Please design the anchor for a boat's steering actuator. It pushes and pulls athwartships with up to 6 kN, in both directions, all day.

Datum: the actuator's fixed pin, which is upright and 14 mm thick. The actuator lies inboard of it. Its clevis has a level slot 8.8 mm high, centred on the pull, and any plate in the slot may reach at most 31 mm inboard of the pin.

You fix to the transom's inner face: 44 mm of plywood behind an 8 mm skin. That face leans aft by 16° going up, and at the slot's underside it lies 65 mm aft of the pin. There is free wood above and outboard.

Damp, salty engine bay. Ten a year.

The slot asks for a level plate about 8 mm thick, and the transom for a second face at 16° to the upright. One 8 mm sheet of stainless steel 316, cut by laser and bent through 74°, gives both. The pin bears on it with 6,000 / (14 × 8) = 54 MPa.

The pull acts 65 mm from the wood, so it twists the foot with 390 N m. I make the bracket 160 mm wide to spread the screws: six 8.5 mm holes for coach screws, at 32 and 64 mm either side of the middle. The pull also passes 65 mm below the middle of the six, which turns the foot on the wood. The outer ones then see about 1.4 kN of pull and up to 1.7 kN of shear each; their hold in the plywood is to be tested.

The pin's 14.2 mm hole lies 22 mm from the inboard edge, within the clevis's 31, and the rest of the width runs outboard. The level leg is 88 mm long, the foot 100, and the bend's inside radius 12.

The part in CadQuery (millimetres):

```python
"""Steering bracket.

The origin isn't the pin, but the middle of the outer corner, where the level leg's underside meets the wood.
The foot's back lies on z = 0 and runs up the transom toward -y; x points outboard, and z into the boat.
The pin's hole is at x = -58, 65.5 along the level leg."""

import math
import cadquery as cq

SIDES = (1, -1)  # starboard, port


def sin(degrees):
    return math.sin(math.radians(degrees))


def cos(degrees):
    return math.cos(math.radians(degrees))


def tan(degrees):
    return math.tan(math.radians(degrees))


RAKE = 16  # the transom leans aft
HULL_WALL = 8
CORE_T = 22
TRANSOM_T = HULL_WALL + 2 * CORE_T
GIMBAL_Y = -118
TILLER_L, TILLER_Z, TILLER_T = 180, 198, 14
STEER_X = 460
STEER_PIN = 14
STEER_Y = GIMBAL_Y + TILLER_L
STEER_Z = TILLER_Z + TILLER_T / 2
STEER_BRACKET_T, STEER_BRACKET_W, STEER_EDGE = 8, 160, 22
STEER_BRACKET_X = STEER_X + STEER_BRACKET_W / 2 - STEER_EDGE
STEER_HOLES = [(side * x, s) for x, s in ((32, 36), (64, 36), (64, 80)) for side in SIDES]

STEER_BRACKET_S = (STEER_Z - STEER_BRACKET_T / 2 - TRANSOM_T * sin(RAKE)) / cos(RAKE)  # where its underside meets the core
STEER_CORNER_Y = TRANSOM_T * cos(RAKE) - STEER_BRACKET_S * sin(RAKE)

half, t, r, corner = STEER_BRACKET_W / 2, STEER_BRACKET_T, 12, 18
foot, length, angle = 100, 88, 90 - RAKE
setback = (r + t) * tan(angle / 2)


def on_leg(along, up):
    """(y, z) of a point on the level leg's section."""
    return along * cos(angle) - up * sin(angle), along * sin(angle) + up * cos(angle)


sheet = (
    cq.Workplane("YZ")
    .moveTo(-foot, 0)
    .lineTo(-setback, 0)
    .tangentArcPoint(on_leg(setback, 0), relative=False)
    .lineTo(*on_leg(length, 0))
    .lineTo(*on_leg(length, t))
    .lineTo(*on_leg(setback, t))
    .tangentArcPoint((-setback, t), relative=False)
    .lineTo(-foot, t)
    .close()
    .extrude(half, both=True)
    .faces("<Y or >Z")
    .edges("not |X")
    .fillet(corner)
)

bolts = cq.Workplane("XY").pushPoints([(x, -s) for x, s in STEER_HOLES]).circle(8.5 / 2).extrude(t)

leg = cq.Plane(origin=(0, 0, 0), xDir=(1, 0, 0), normal=(0, -sin(angle), cos(angle)))
pin = (
    cq.Workplane(leg)
    .moveTo(STEER_X - STEER_BRACKET_X, STEER_Y - STEER_CORNER_Y)
    .circle((STEER_PIN + 0.2) / 2)
    .extrude(t)
)

result = sheet.cut(bolts).cut(pin)
```
